When the operator of a tool grinder swings its 80 mm column round, up to 45° each way from straight ahead, a scale at its foot has to show the angle by eye. The scale lies on the flat, 115 mm square top of the iron boss in which the column turns, and is read at the front against a line 1 mm wide on the column, which starts 1 mm above the boss. Abrasive dust settles there and is wiped off, so the marks must last; 300 scales are needed a year.

The column's line starts 1 mm above the boss, so the scale must be thinner than that: 0.8 mm aluminium sheet. A laser engraves and cuts it in one set-up, which keeps the marks true to the hole. Engraved lines, 0.3 mm deep and anodised, stand wiping with gritty cloths better than print.

The marks stand every 2.5°, with a longer one every 10°. At the edge of the hole 2.5° is 1.8 mm. Single degrees would be 0.7 mm apart, closer than the width of the line that reads them. Without figures, zero looks like the other eight long marks, and the operator has to count to find the angle. So 0 and then 10, 20, 30 and 40 each way are engraved too, with their feet outward, to be read from the front. They are 3 mm high and stand in the middle of the 6 mm outside the long marks, which leaves 1.5 mm to the marks and to the plate's front edge.

The hole is 81 mm, so the turning column clears it by 0.5 mm all round. The plate is 110 mm square: the long marks end 6 mm inside its front edge, and it lies 2 mm inside the edges of the boss. Four small rivets in the corners keep it from turning with the column.

CAD program (build123d, mm):

```python
"""Column scale."""

from build123d import *

SIDES = (-1, 1)
CUT = Mode.SUBTRACT
RIVET_D = 2
SCALE_T = 0.8
COLUMN_D = 80
COLUMN_TICKS = [(2.5 * k - 90, COLUMN_D / 2, COLUMN_D / 2 + (5 if k % 4 else 9)) for k in range(-18, 19)]
COLUMN_FIGURES = [(10 * k - 90, COLUMN_D / 2 + 12, str(abs(10 * k))) for k in range(-4, 5)]  # outside the long marks

# Figures 1.8 wide and 3 high, in lines as wide as the marks; each line is (x, y, width, height) from the figure's middle
FIGURE_PITCH = 2.4
TOP, MIDDLE, FOOT = [(0, y, 1.8, 0.3) for y in (1.35, 0, -1.35)]
LEFT, STEM, RIGHT = [(x, 0, 0.3, 3) for x in (-0.75, 0, 0.75)]
UPPER_LEFT, UPPER_RIGHT, LOWER_LEFT = [(x, y, 0.3, 1.65) for x, y in ((-0.75, 0.675), (0.75, 0.675), (-0.75, -0.675))]
FIGURE_LINES = {
    "0": [TOP, LEFT, RIGHT, FOOT],
    "1": [(-0.3, 1.35, 0.9, 0.3), STEM, FOOT],
    "2": [TOP, UPPER_RIGHT, MIDDLE, LOWER_LEFT, FOOT],
    "3": [TOP, MIDDLE, RIGHT, FOOT],
    "4": [UPPER_LEFT, MIDDLE, RIGHT],
}


def corners(length, width, x=0, y=0):
    return [(x + i * length / 2, y + j * width / 2) for i in SIDES for j in SIDES]


def face_ticks(ticks):
    """Engraves a scale plate; each tick is (angle, inner radius, outer radius)."""
    for angle, inner, outer in ticks:
        with Locations(Rot(0, 0, angle) * Pos((inner + outer) / 2, 0, SCALE_T)):
            Box(outer - inner, 0.3, 0.6, mode=CUT)


def face_figures(figures):
    """Engraves figures with their feet outward; each is (angle, middle radius, text)."""
    for angle, r, text in figures:
        for k, figure in enumerate(text):
            middle = (k - (len(text) - 1) / 2) * FIGURE_PITCH
            for x, y, width, height in FIGURE_LINES[figure]:
                with Locations(Rot(0, 0, angle + 90) * Pos(middle + x, y - r, SCALE_T)):
                    Box(width, height, 0.6, mode=CUT)


COLUMN_RIVETS = corners(100, 100)


def flat_plate(size, t, radius, fixings=(), fixing_d=0, openings=(), others=()):
    with BuildPart() as plate:
        with BuildSketch():
            RectangleRounded(*size, radius)
            for at, d in [*((at, fixing_d) for at in fixings), *(((x, 0), d) for x, d in openings), *others]:
                with Locations(at):
                    Circle(d / 2, mode=CUT)
        extrude(amount=t)
    return plate.part


with BuildPart() as plate:
    add(flat_plate((110, 110), SCALE_T, 4, COLUMN_RIVETS, RIVET_D + 0.2, [(0, COLUMN_D + 1)]))
    face_ticks(COLUMN_TICKS)
    face_figures(COLUMN_FIGURES)

result = plate.part
```
